A 17 kg drone lands on two sloping legs, each with a ground skid at its foot. The leg is also the landing spring, since little else in the undercarriage gives.

Measure along the leg from the stop in its lower fitting:
- lower fitting: 25.4 mm bore, M4 cross bolt at 23 mm;
- upper fitting: 25.15 mm bore, mouth at 424.6 mm, M4 cross bolt at 438.6 mm, stop at 462.6 mm;
- both bolts run fore and aft, parallel to the skid.

The leg leans 19° from upright, sideways. A landing at 1 m/s puts 1,150 N straight up on the skid's axis, 11 mm below the lower stop. The leg must spring back without a permanent bend. It should be light, since the aircraft carries it on every flight, and it stands in wet grass. The yearly need is 300.

The two bores call for a 25 mm tube, which leaves wall and alloy to settle. The worst bending is at the upper fitting's mouth, where the lever is 435.6 × sin 19° = 142 mm.

With a 1 mm wall the section modulus is 435 mm³, so bending gives 1,150 × 142 / 435 = 375 MPa. Compression adds 14 MPa. 6061 would yield at about 275 MPa. 7075-T6 holds to about 500 MPa, so the thin wall can stay, and its flexibility is what absorbs the landing.

The tube is sawn to 462.6 mm and drilled across at 23 and 438.6 mm, 4.3 mm for the M4 bolts. One jig drills both ends, so the holes line up. They run fore and aft, which puts them on the neutral axis of the sideways bending. Anodising protects the tube from wet ground.

The part in build123d (millimetres):

```python
"""Leg."""

import math
from build123d import *

ARM_Z = 490  # arms' axes above the floor
PLATE_T = 2
PLATE_IN = 15  # inner faces of the body's two plates, above and below the arms' axes
PLATE_OUT = PLATE_IN + PLATE_T
SPLAY = 19
LEG_D = 25
LEG_WALL = 1
SKID_CAP_D = 24
SKID_Z = SKID_CAP_D / 2
LEG_REACH = (ARM_Z - PLATE_OUT - SKID_Z) / math.cos(math.radians(SPLAY))  # along the leg, from the skid's axis to the underside of the body's lower plate, which carries the upper fitting
LEG_STOP = 14
LEG_BOLT = 38
LEG_BOLT_HOLE = 4.3
TEE_FLOOR = 11
TEE_BOLT = 34
LEG_LONG = LEG_REACH - LEG_STOP - TEE_FLOOR


def ring(outer, bore):
    with BuildSketch() as outline:
        Circle(outer / 2)
        Circle(bore / 2, mode=Mode.SUBTRACT)
    return outline.sketch


LEG_CROSS_HOLES = (TEE_BOLT - TEE_FLOOR, LEG_REACH - LEG_BOLT - TEE_FLOOR)
d = LEG_D
wall = LEG_WALL
long = LEG_LONG
holes = LEG_CROSS_HOLES
hole_d = LEG_BOLT_HOLE

with BuildPart() as length:
    extrude(ring(d, d - 2 * wall), long)
    if holes:
        with BuildSketch(Plane.XZ):
            with Locations(*[(0, z) for z in holes]):
                Circle(hole_d / 2)
        extrude(amount=d, both=True, mode=Mode.SUBTRACT)

result = length.part
```
